- Leads two wires through the wall of a motor can and keeps them from chafing on its edge.
- Datum: top of the brush card, z = 0, and the can's axis.
- Can wall: radius 32.2 to 34.5 mm, with a notch 5 mm wide, open at the top, whose floor is at z 1.5. With x pointing out through the notch and z up, its middle is at y -2.5, to one side of the can's axis.
- A steel bracket closes the notch at z 10 and is staked down after the grommet is in.
- Wires: 2.4 mm over the insulation, one above the other at z 4 and z 7.6, running along x in the middle of the notch.
- The card reaches to radius 32 and hangs loosely by ears in the can's rim. The grommet must also press it down, so that it doesn't rattle.
- Heat from the motor; vibration. One per motor, 100,000 a year.

Rubber can do all three jobs if the bracket squeezes it. I make it 11.2 mm high for the 10 mm between card and bracket, so it is compressed by 11%. That clamps the wires and springs the card down on its ears.

The 5 mm neck fills the notch. Lips 8 mm wide stand inside and outside the wall and stop the grommet from sliding through. The inner lip starts at radius 29 and rests on the card; the outer one is 1.5 mm thick.

The wire holes are 2 mm for 2.4 mm wires, so they grip even before the bracket is on. They sit 0.6 mm higher than the fitted wires, to allow for the squeeze.

EPDM stands the heat. The piece is compression moulded, parted at its flat top, with two side pins for the holes.

The model, in CadQuery:

```python
"""Grommet. The end bracket squeezes it: it grips both leads, and springs the brush card against its seats."""

import cadquery as cq

CAN_Z, CAN_H, CAN_R, CAN_T = 24, 73, 34.5, 2.28  # all heights named _Z count from 87 mm below the card's top
CAN_IN = CAN_R - CAN_T
RIM_Z = CAN_Z + CAN_H
GROMMET_Y, GROMMET_Z, GROMMET_W, GROMMET_LIP, GROMMET_IN, GROMMET_SQUEEZE = -2.5, 88.5, 5, 1.5, 29, 1.2
LEAD_HOLE = 2
LEADS_Z = (94.6, 91)
CARD_Z = 87
ON_BASE = (False, True, False)


def ring(outside, bore, length):
    return cq.Workplane("XY").circle(outside / 2).circle(bore / 2).extrude(length)


def lead_holes():
    return (
        cq.Workplane("YZ", origin=(GROMMET_IN, 0, 0))
        .pushPoints([(GROMMET_Y, z + GROMMET_SQUEEZE / 2 - CARD_Z) for z in LEADS_Z])
        .circle(LEAD_HOLE / 2)
        .extrude(CAN_R)
    )


height = RIM_Z + GROMMET_SQUEEZE - CARD_Z
length = CAN_R + GROMMET_LIP - GROMMET_IN
neck = (
    cq.Workplane("XY", origin=(GROMMET_IN, GROMMET_Y, GROMMET_Z - CARD_Z))
    .box(length, GROMMET_W, CARD_Z + height - GROMMET_Z, centered=ON_BASE)
)
grommet = (
    cq.Workplane("XY", origin=(GROMMET_IN, GROMMET_Y, 0))
    .box(length, GROMMET_W + 2 * GROMMET_LIP, height, centered=ON_BASE)
    .cut(ring(2 * CAN_R, 2 * CAN_IN, height))
    .union(neck)
    .cut(lead_holes())
)

result = grommet
```
